This is the fixed core of a drone's outer-rotor motor. It joins bearings, stator and pod. Measure heights from the pod's seat, with the shaft upright at the centre.

- Two sealed 698 bearings (8 x 19 x 6 mm): the lower one starts at 0, the upper one ends at 26.5.
- Stator: bore 24 mm, 18 mm high, underside at 7.3. It is bonded. Its windings hang down to 6.3, between 22.5 and 29.5 mm from the axis.
- Turning magnet ring: 69 mm outside, 66.4 mm bore, lower edge at 6. Cooling air must get in beneath it.
- Turning bell: 71 mm across, underside at 27.
- Four M4 screws come up through the seat at (±14, ±22) and reach 5.2 mm above it.
- Three motor leads go down through a 13 mm opening at (21, 0).

The rotor lifts with up to 75 N, which reaches the lower bearing's inner ring from below. Peak torque is 3 N m. The motor runs hot, outdoors and wet. We need 1,800 a year.

Bearings and stator must share one axis, or the air gap varies. That makes this a turned part, in 6061-T6, which also leads the stator's heat into the pod.

A hub carries the stator outside and a bearing at each end inside. The bearing seats are 18.988 mm, a light press. Aluminium grows more than steel when hot, so retaining compound secures the rings. Between the seats the bore is 2 mm smaller. Lift pushes the lower bearing up against that shoulder, so the bond carries no thrust.

The hub is 23.96 mm across, which leaves 0.02 mm all round for adhesive. At 3 N m the bond sees only about 0.2 MPa. A step at 7.3 mm sets the stator's height.

The flange is 70 mm across and 5 mm thick at the M4 threads. Its top slopes down to 2.5 mm at the rim, where a 1.5 mm bevel underneath leaves an edge 1 mm thick. About 3 mm stays free under the magnet ring for air. There are two 13 mm openings, and the leads use one. With the motor's vibration, sharp edges could cut the leads' insulation, so both edges have a 0.4 mm chamfer, brushed smooth. The upper chamfer ends 0.12 mm short of the stator's step, which leaves no room for a much larger one. The other opening has the same chamfers, so the base fits either way round.

CAD program (CadQuery, mm):

```python
"""Motor base."""

import cadquery as cq

SIDES = (1, -1)
CORNERS = [(1, 1), (-1, 1), (-1, -1), (1, -1)]
PILLARS = [(14 * i, 22 * j) for i, j in CORNERS]
PHASE_X, PHASE_HOLE, PHASE_CHAMFER = 21, 13, 0.4
MOTOR_D, BASE_T, BASE_RIM, BEARING_TOP = 70, 5, 2.5, 26.5
BEARING_D = 19
BEARING_W = 6
BEARING_SEAT = BEARING_D - 0.012  # N6; retaining compound keeps the ring when the base is hot
STATOR_BORE = 24
STATOR_Z = 7.3
BOND_GAP = 0.02

r, seat, hub = MOTOR_D / 2, BEARING_SEAT / 2, STATOR_BORE / 2 - BOND_GAP
profile = [
    (seat + 0.3, 0), (r - 1.5, 0), (r, 1.5), (r, BASE_RIM), (r - 5.5, BASE_T), (hub + 2, BASE_T), (hub + 2, STATOR_Z),
    (hub, STATOR_Z), (hub, BEARING_TOP - 1.3), (hub - 0.5, BEARING_TOP - 0.5), (seat + 0.3, BEARING_TOP - 0.5), (seat, BEARING_TOP - 0.8),
    (seat, BEARING_TOP - BEARING_W), (seat - 1, BEARING_TOP - BEARING_W), (seat - 1, BEARING_W), (seat, BEARING_W), (seat, 0.3),
]

result = (
    cq.Workplane("XZ")
    .polyline(profile)
    .close()
    .revolve(360, (0, 0, 0), (0, 1, 0))
    .copyWorkplane(cq.Workplane("XY"))
    .pushPoints(PILLARS)
    .circle(4 / 2)
    .cutBlind(BASE_T)
    .copyWorkplane(cq.Workplane("XY"))
    .pushPoints([(s * PHASE_X, 0) for s in SIDES])
    .circle(PHASE_HOLE / 2)
    .cutBlind(BASE_T)
    .edges("%CIRCLE")
    .filter(lambda e: abs(e.radius() - PHASE_HOLE / 2) < 0.01)
    .chamfer(PHASE_CHAMFER)  # brushed smooth, to spare the leads' insulation
)
```
